A small motor turns the lidar head of a robot vacuum through a soft round belt. This pulley sits on the motor's shaft. Heights in mm from the motor's mounting face.

- Shaft: plain, 2 in diameter, ending at 8.0.
- Belt: silicone cord 2 in diameter, its centre at height 7.6. On the head it runs at a radius of 29, with its axis 46 away.
- The head turns at 300 rpm; the motor should then run at about 1,740.
- Peak torque at the head 0.01 N m.
- Uneven speed distorts the map, so the belt must run true to the shaft.
- Heads of the motor's screws reach height 4.1 outside a radius of 6.5. The ceiling is at 11.
- One per robot, 60,000 a year.

A ratio of 5.8 puts the cord's centre at a radius of 5, so the groove's floor is 8 across. On so small a radius, 0.1 mm of runout would vary the speed by 2 %. I therefore turn the pulley from free-cutting brass bar and cut groove and bore in one set-up.

The groove is 2.4 wide and 1.5 deep for the 2 mm cord. The outside, 11 across, passes inside the screw heads with 1 mm to spare. The pulley is 6 long, from height 4 to 10, with the groove off its middle: the longer land lies below, where it adds grip on the shaft.

The shaft fills only 4 mm of the bore. At 2.03 the bore leaves a film for retaining compound. The torque here is 0.01 / 5.8 = 0.0017 N m, or 1.7 N over 25 mm² of bond, 0.07 MPa.

The model, in build123d:

```python
"""Lidar pulley. z = 0 is its lower end, 4 above the motor's mounting face."""

from build123d import *

CORD_D = 2
CORD_R = (29, 5)
PULLEY_BORE, PULLEY_D, PULLEY_L, PULLEY_GROOVE = 2.03, 11, 6, (2.4, 4.8)  # the groove: from the lower end
ADD = Mode.ADD


def outline(points):
    """A polygon as a level face; a third number rounds that corner."""
    face = Face(Wire.make_polygon([p[:2] for p in points]))
    for x, y, radius in (p for p in points if len(p) == 3):
        face = face.fillet_2d(radius, [face.vertices().sort_by_distance((x, y, 0))[0]])
    return face if face.normal_at().Z > 0 else -face


def turned(profile, mode=ADD, at=None, arc=360):
    """Revolves a profile of (radius, height) about z; a part of a turn is centred on the front."""
    solid = revolve(Plane.XZ * outline(profile), Axis.Z, arc, mode=Mode.PRIVATE).solid()
    solid = solid.rotate(Axis.Z, -90 - arc / 2 if arc < 360 else 0)
    add([solid.moved(place) for place in at or [Location()]], mode=mode)


r, floor, (low, high) = PULLEY_D / 2, CORD_R[1] - CORD_D / 2, PULLEY_GROOVE
with BuildPart() as pulley:
    turned([(PULLEY_BORE / 2, 0), (r, 0), (r, low), (floor, low), (floor, high), (r, high), (r, PULLEY_L - 0.3), (r - 0.3, PULLEY_L), (PULLEY_BORE / 2, PULLEY_L)])

result = pulley.part
```
